Lower half of a server drive's case, 200,000 a year. Datum: plan centre, underside; x rearward; mm.
- Bay: body 105.25×76, sliding on its corners.
- Carrier: M3 screws entering 4, at (45, ±38), (-52.6, ±33.5), z 3.75.
- Board: underside z 3.2, x -48.9 to 49.6, y ±35, corners notched; hole ⌀2 at (46, 22), slot 2.6×2 at (-46, -22); earthed edge band 1.2 wide; free spots ⌀2 at (12, 0.5), (28, 13.6), (30, -14.5); tongue 18.7 wide at y -10.3, pushed forward by 31 N.
- M2 case screws: (±45.5, ±27.5), tips z 0.6.
- Chips underneath, cooled through this part, 0.4 off: eight 18×14×1.2 at x -31.4, -11.4, y ±8.5, ±25.5; three 7.5×11×1.2 at x 12.8, 22.4, 32, y 23.6; one 21×21×1.4 at (28, 0).
- Two separate lamps in front: ⌀1.8 holes, y 10, 17, z 2.9.
- Cover: skirt 1 thick, edge z 5.25, 0.15 inside outline, cut away in arches of radius 2.6 about the M3 holes; screw bosses ⌀6 on the board at z 4.77, widening at 45° up to the ceiling at z 6.37.
- Label underneath, 0.1 thick.

Heat, threads and 200,000 a year point to a die casting in A380 aluminium, drilled and tapped afterwards, with a coat that conducts to the board's earth band.

Corner blocks of 11 x 10 ride in the bay. Between them the floor is lifted 0.3, which also keeps the label clear. The inner floor at 1.4 leaves 1.1 of metal and the 0.4 gap under the tallest chip; platforms 0.2 high keep the same gap under the lower ones.

Corner seats and ledges carry the board at 3.2, three posts back it at the free spots, and 1.9 mm pins enter its hole and slot. The M2 screws get 2.6 of thread.

An M3 thread centred at 3.75 reaches 5.25, so the rim at 5.1 arches over each hole, leaving 0.95 of metal round the thread. Inside the cover's skirt stands a lip 1 high, with 0.15 of play. A 1.2 screen keeps the lamps' light apart.

The model, in FreeCAD:

```python
"""Base."""

import FreeCAD as App
import Part
from FreeCAD import Vector
from math import atan2, cos, radians, sin, sqrt, tan

OVERALL, WIDTH, HEIGHT, TONGUE_OUT = 112.75, 76, 7.5, 7.5
LENGTH = OVERALL - TONGUE_OUT
CORNER_R = 3
BASE_EDGE_R = 0.4
RIM_Z = 5.1
DRAFT_OUT = 1
DRAFT_IN = 3
BLOCK_X, BLOCK_Y, FOOT, BLOCK_DRAFT = 11, 10, 0.3, 0.5  # corner blocks ride in the bay, seat the carrier, and stand proud of the floor
LEDGE_Z, LEDGE_H, RELIEF, RUN_OUT, BAND_DRAFT = 2.8, 0.2, 0.3, 1.5, 2  # between the blocks the wall steps in twice
SKIRT, LIP, LIP_H, LIP_PLAY, ROOT_R = 1.15, 1, 1, 0.15, 0.8  # stepped rim and inside corners; the cover stands back by its play
WALL = SKIRT + LIP_PLAY + LIP
BOARD_Z = 3.2
TONGUE_W = 18.7
TONGUE_Y = -10.3
BOARD_PLAY = 0.7
TONGUE_PLAY = 0.5
BOARD_REAR, BOARD_SIDE = LENGTH / 2 - WALL - BOARD_PLAY, WIDTH / 2 - WALL - BOARD_PLAY
SCREW_X, SCREW_Y = 45.5, 27.5
SCREWS = [(x, y) for x in (-SCREW_X, SCREW_X) for y in (-SCREW_Y, SCREW_Y)]
SCREW_D = 2
CLAMP_D = 6
SEAT_L, SEAT_W, PIN_SEAT_W, SEAT_R = 11.5, 14, 18.5, 0.5  # board seats, measured from the case's corners
PINS = [(-46, -22), (46, 22)]
PIN_D = 1.9
PIN_H = 1.4
POSTS, POST_D, POST_DRAFT = [(12, 0.5), (28, 13.6), (30, -14.5)], 2, 20  # in both shells, to carry a grip through the board
MOUNT_D, MOUNT_PITCH, MOUNT_SINK, MOUNT_Z, SIDE_X = 3, 0.5, 4, HEIGHT / 2, 45
ARCH_R, ARCH_BLEND = 2.45, 1.2
FRONT_Y, MOUNT_THREAD, DRILL_POINT, BOSS_L, BOSS_CHAMFER = 33.5, 4.5, 140, 7, 1.4  # the thread is full to this depth
TAP_DEPTH = MOUNT_THREAD + 1.5 * MOUNT_PITCH  # with the lead of a bottoming tap, form E
MOUNT_DEPTH = TAP_DEPTH + 1.5 * MOUNT_PITCH
UP = Vector(0, 0, 1)
SIDE_MOUNTS = [App.Placement(Vector(SIDE_X, s * WIDTH / 2, MOUNT_Z), App.Rotation(Vector(-s, 0, 0), UP, Vector(0, s, 0)))
               for s in (-1, 1)]
FRONT_MOUNTS = [App.Placement(Vector(-LENGTH / 2, s * FRONT_Y, MOUNT_Z), App.Rotation(Vector(0, -1, 0), UP, Vector(-1, 0, 0)))
                for s in (-1, 1)]
MOUNTS = SIDE_MOUNTS + FRONT_MOUNTS
LAMP_YS, LAMP_Z, APERTURE, SCREEN_L, SCREEN_T = (10, 17), 2.9, 1.8, 8, 1.2  # on the axis of the LEDs under the board
PIPE_L = 2.5
PIPE_SUNK = 0.1
COLLAR_L = 0.8
PIPE_PLAY = 0.3
COLLAR_X = -LENGTH / 2 + PIPE_SUNK + PIPE_L
BOARD_FRONT = COLLAR_X + COLLAR_L + PIPE_PLAY
LAND = 1.2
LEDGE_GAP = 5
FRONT_LEDGE_END, REAR_LEDGE_END = LAMP_YS[0] - LEDGE_GAP, TONGUE_Y + TONGUE_W / 2 + LEDGE_GAP
FLASH_L, FLASH_W, FLASH_H = 18, 14, 1.2
FLASH_X, FLASH_PITCH, FLASH_GRID = -21.4, (20, 17), (2, 4)  # back to back on both faces
FLASH_AT = [(FLASH_X + (i - (FLASH_GRID[0] - 1) / 2) * FLASH_PITCH[0], (j - (FLASH_GRID[1] - 1) / 2) * FLASH_PITCH[1])
            for i in range(FLASH_GRID[0]) for j in range(FLASH_GRID[1])]
DRAM_L = 7.5
DRAM_W = 11
DRAM_X = 12.8
DRAM_Y = 23.6
DRAM_PITCH = 9.6
LOWER_DRAM_AT = [(DRAM_X + n * DRAM_PITCH, DRAM_Y) for n in range(3)]
CONTROLLER_H = 1.4
GAP = 0.4
PAD_R = 1
FLOOR_Z = BOARD_Z - CONTROLLER_H - GAP
PLATFORM_Z = BOARD_Z - FLASH_H - GAP
RELIEFS = [(App.Placement(Vector(0, -WIDTH / 2, 0), App.Rotation(Vector(0, 1, 0), UP, Vector(1, 0, 0))), LENGTH / 2 - BLOCK_X),
           (App.Placement(Vector(0, WIDTH / 2, 0), App.Rotation(Vector(0, -1, 0), UP, Vector(-1, 0, 0))), LENGTH / 2 - BLOCK_X),
           (App.Placement(Vector(LENGTH / 2, 0, 0), App.Rotation(Vector(-1, 0, 0), UP, Vector(0, 1, 0))), WIDTH / 2 - BLOCK_Y)]


def placed(shape, placement):
    return shape.transformed(placement.toMatrix())


def polygon(points):
    return Part.makePolygon([Vector(*p) for p in points + points[:1]])


def corner_arcs(path, radius):
    """Start, middle and end of the arc at each inner point of a path."""
    arcs = []
    for before, corner, after in zip(path, path[1:], path[2:]):
        back, ahead = (before - corner).normalize(), (after - corner).normalize()
        half = back.getAngle(ahead) / 2
        run = radius / tan(half)
        middle = corner + (back + ahead).normalize() * (radius / sin(half) - radius)
        arcs.append((corner + back * run, middle, corner + ahead * run))
    return arcs


def joined(arcs):
    """A closed wire of arcs with straight lines between them."""
    edges = []
    for arc, following in zip(arcs, arcs[1:] + arcs[:1]):
        edges.append(Part.Arc(*arc).toShape())
        edges.append(Part.LineSegment(arc[2], following[0]).toShape())
    return Part.Wire(edges)


def rounded(length, width, radius):
    x, y = length / 2, width / 2
    points = [Vector(-x, -y, 0), Vector(x, -y, 0), Vector(x, y, 0), Vector(-x, y, 0)]
    return joined(corner_arcs(points[-1:] + points + points[:1], radius))


def outline(inset=0):
    return rounded(LENGTH - 2 * inset, WIDTH - 2 * inset, max(CORNER_R - inset, ROOT_R))


def drafted(profile, start, end, draft):
    """A solid that narrows from the profile at one height to another height, above or below."""
    narrow = profile.makeOffset2D(-abs(end - start) * tan(radians(draft)), 2).Wires[0]
    sections = [profile.translated(Vector(0, 0, start)), narrow.translated(Vector(0, 0, end))]
    return Part.makeLoft(sections, True)


def fillet_bottom(solid, radius):
    low = min(e.CenterOfMass.z for e in solid.Edges)
    return solid.makeFillet(radius, [e for e in solid.Edges if e.CenterOfMass.z < low + 0.001])


def arch():
    """The seam's way over a mounting hole, about the hole's axis."""
    rim = RIM_Z - MOUNT_Z
    y = rim + ARCH_BLEND
    x = sqrt((ARCH_R + ARCH_BLEND) ** 2 - y ** 2)
    turn = atan2(x, y)
    mid_x, mid_y = x - ARCH_BLEND * sin(turn / 2), y - ARCH_BLEND * cos(turn / 2)
    end_x, end_y = x - ARCH_BLEND * sin(turn), y - ARCH_BLEND * cos(turn)
    left, right = Vector(-x, rim, 0), Vector(x, rim, 0)
    left_end, right_end = Vector(-end_x, end_y, 0), Vector(end_x, end_y, 0)
    wire = Part.Wire([
        Part.LineSegment(left, right).toShape(),
        Part.Arc(right, Vector(mid_x, mid_y, 0), right_end).toShape(),
        Part.Arc(right_end, Vector(0, ARCH_R, 0), left_end).toShape(),
        Part.Arc(left_end, Vector(-mid_x, mid_y, 0), left).toShape(),
    ])
    return Part.Face(wire).extrude(Vector(0, 0, -WALL + LIP / 2))


def mounting_boss():
    """The boss behind a mounting hole."""
    slope = tan(radians(DRAFT_IN))
    bend = (ARCH_R - BOSS_CHAMFER) / (1 - slope)
    x = -2 * ARCH_R
    side = Part.Face(polygon([
        (x, -ARCH_R, 0), (x, 2 * ARCH_R, 0),
        (x, 2 * ARCH_R, ARCH_R + BOSS_CHAMFER - BOSS_L),  # clears the cover's screw boss
        (x, bend, bend * slope - BOSS_L), (x, -ARCH_R, -ARCH_R * slope - BOSS_L),
    ])).extrude(Vector(4 * ARCH_R, 0, 0))
    z = -WALL + LIP / 2
    low_left, low_right = Vector(-ARCH_R, LIP - ARCH_R, z), Vector(ARCH_R, LIP - ARCH_R, z)
    left, right = Vector(-ARCH_R, 0, z), Vector(ARCH_R, 0, z)
    wire = Part.Wire([
        Part.LineSegment(low_left, low_right).toShape(),
        Part.LineSegment(low_right, right).toShape(),
        Part.Arc(right, Vector(0, ARCH_R, z), left).toShape(),
        Part.LineSegment(left, low_left).toShape(),
    ])
    return Part.Face(wire).extrude(Vector(0, 0, -BOSS_L)).common(side)


def floor_outline(wall):
    """Round the board's seats and ledges and the lamps' screen."""
    seat_x, side = LENGTH / 2 - SEAT_L, BOARD_SIDE - LAND
    seat_y, pin_y = WIDTH / 2 - SEAT_W, WIDTH / 2 - PIN_SEAT_W
    front, rear = BOARD_FRONT + LAND, BOARD_REAR - LAND
    screen_y, screen_r = sum(LAMP_YS) / 2, SCREEN_T / 2
    tip = -LENGTH / 2 + SCREEN_L - screen_r
    screen_end = (Vector(tip, screen_y + screen_r, 0), Vector(tip + screen_r, screen_y, 0),
                  Vector(tip, screen_y - screen_r, 0))
    corners = [Vector(x, y, 0) for x, y in [
        (-wall, screen_y - screen_r),
        (-wall, FRONT_LEDGE_END + front + wall),
        (front, FRONT_LEDGE_END),
        (front, -pin_y),
        (-seat_x, -pin_y),
        (-seat_x, -side),
        (seat_x, -side),
        (seat_x, -seat_y),
        (wall, -seat_y),
        (wall, REAR_LEDGE_END + rear - wall),
        (rear, REAR_LEDGE_END),
        (rear, pin_y),
        (seat_x, pin_y),
        (seat_x, side),
        (-seat_x, side),
        (-seat_x, seat_y),
        (-wall, seat_y),
        (-wall, screen_y + screen_r),
    ]]
    path = [screen_end[2]] + corners + [screen_end[0]]
    return joined([screen_end] + corner_arcs(path, 1.5 * ROOT_R))


def base_casting():
    lip_top, seat_top = RIM_Z + LIP_H, BOARD_Z + SEAT_R
    boss = mounting_boss()

    # inside of the base
    room = drafted(outline(WALL), lip_top, BOARD_Z, DRAFT_IN)
    for mount in MOUNTS:
        room = room.cut(placed(boss, mount))
    web_l, web_w = 2 * BOSS_L - LIP, WIDTH - 2 * FRONT_Y
    for s in (-1, 1):  # webs to the side walls
        room = room.cut(Part.makeBox(web_l, web_w, 2 * HEIGHT,
                                     Vector(-LENGTH / 2 - web_l / 2, s * WIDTH / 2 - web_w / 2, -HEIGHT)))
    room = fillet_bottom(room, SEAT_R)
    wall = LENGTH / 2 - WALL - (lip_top - seat_top) * tan(radians(DRAFT_IN))
    floor = fillet_bottom(drafted(floor_outline(wall), seat_top, FLOOR_Z, DRAFT_IN), ROOT_R)
    room = room.fuse(floor).removeSplitter()

    # the floor's relief ramps up from the feet, so that they ride over the bay's lip
    span = LENGTH - 2 * BLOCK_X
    ramp_x = Part.Face(polygon([
        (-span / 2, -LENGTH, 0), (span / 2, -LENGTH, 0),
        (span / 2 - RUN_OUT, -LENGTH, FOOT), (RUN_OUT - span / 2, -LENGTH, FOOT),
    ])).extrude(Vector(0, 2 * LENGTH, 0))
    span = WIDTH - 2 * BLOCK_Y
    ramp_y = Part.Face(polygon([
        (-LENGTH, -span / 2, 0), (-LENGTH, span / 2, 0),
        (-LENGTH, span / 2 - RUN_OUT, FOOT), (-LENGTH, RUN_OUT - span / 2, FOOT),
    ])).extrude(Vector(2 * LENGTH, 0, 0))
    underside = ramp_x.fuse(ramp_y).removeSplitter()
    for x, y in SCREWS:
        underside = underside.cut(Part.makeCone(CLAMP_D / 2, CLAMP_D / 2 + RUN_OUT, FOOT, Vector(x, y, 0)))

    base = fillet_bottom(drafted(outline(), RIM_Z, 0, BLOCK_DRAFT), BASE_EDGE_R)
    hood = drafted(outline(), RIM_Z, RIM_Z + ARCH_R, BLOCK_DRAFT)
    over = arch()
    for mount in MOUNTS:
        base = base.fuse(hood.common(placed(over, mount)))
    base = base.fuse(drafted(outline(SKIRT + LIP_PLAY), RIM_Z, lip_top, DRAFT_IN))

    # walls and floor are relieved between the corner blocks
    slope, ledge_top = tan(radians(BAND_DRAFT)), LEDGE_Z + LEDGE_H
    band = polygon([(-1, 0, 0), (RELIEF + LEDGE_Z * slope, 0, 0), (RELIEF, LEDGE_Z, 0), (2 * RELIEF, ledge_top, 0),
                    (2 * RELIEF + (RIM_Z - ledge_top) * slope, RIM_Z, 0), (-1, RIM_Z, 0)])
    for across, half_span in RELIEFS:
        sections = [
            band.translated(Vector(-out * 2.5 * RELIEF, 0, along))
            for along, out in ((-half_span, 1), (RUN_OUT - half_span, 0), (half_span - RUN_OUT, 0), (half_span, 1))
        ]
        base = base.cut(placed(Part.makeLoft(sections, True, True), across))
    base = base.cut(underside).cut(room)
    for mount in MOUNTS:
        base = base.fuse(placed(boss, mount))

    # platforms under flash and DRAM
    for places, length, width in ((FLASH_AT, FLASH_L, FLASH_W), (LOWER_DRAM_AT, DRAM_L, DRAM_W)):
        pad = drafted(rounded(length, width, PAD_R), FLOOR_Z, PLATFORM_Z, 45)
        for x, y in places:
            base = base.fuse(pad.translated(Vector(x, y, 0)))

    # posts that widen from their tips on the board
    post_h = BOARD_Z - FLOOR_Z
    for x, y in POSTS:
        base = base.fuse(Part.makeCone(
            POST_D / 2 + post_h * tan(radians(POST_DRAFT)), POST_D / 2, post_h, Vector(x, y, FLOOR_Z)))

    # locating pins
    for x, y in PINS:
        base = base.fuse(Part.makeCone(
            PIN_D / 2, PIN_D / 2 - PIN_H * tan(radians(DRAFT_IN)), PIN_H, Vector(x, y, BOARD_Z)))

    # notch for the tongue
    half_top = TONGUE_W / 2 + TONGUE_PLAY
    half = half_top - HEIGHT * tan(radians(DRAFT_OUT))
    x = LENGTH / 2
    notch = Part.Face(polygon([
        (x, TONGUE_Y - half, ledge_top), (x, TONGUE_Y + half, ledge_top),
        (x, TONGUE_Y + half_top, ledge_top + HEIGHT), (x, TONGUE_Y - half_top, ledge_top + HEIGHT),
    ])).extrude(Vector(-WALL - LIP, 0, 0))
    return base.cut(notch)


core_r, sink_r = (MOUNT_D - MOUNT_PITCH) / 2, MOUNT_SINK / 2
tapped = Part.Face(polygon([  # blind M3, countersunk
    (0, 0, 0), (0, 0, -MOUNT_DEPTH - core_r / tan(radians(DRILL_POINT / 2))), (core_r, 0, -MOUNT_DEPTH),
    (core_r, 0, -TAP_DEPTH), (MOUNT_D / 2, 0, -TAP_DEPTH), (MOUNT_D / 2, 0, MOUNT_D / 2 - sink_r), (sink_r, 0, 0),
])).revolve(Vector(0, 0, 0), Vector(0, 0, 1), 360)
base = base_casting()
for mount in MOUNTS:
    base = base.cut(placed(tapped, mount))
for x, y in SCREWS:
    base = base.cut(Part.makeCylinder(SCREW_D / 2, 2 * HEIGHT, Vector(x, y, -HEIGHT)))
for y in LAMP_YS:
    base = base.cut(Part.makeCylinder(APERTURE / 2, WALL + LIP, Vector(-LENGTH / 2, y, LAMP_Z), Vector(1, 0, 0)))

result = base.removeSplitter()
Part.show(result)
```
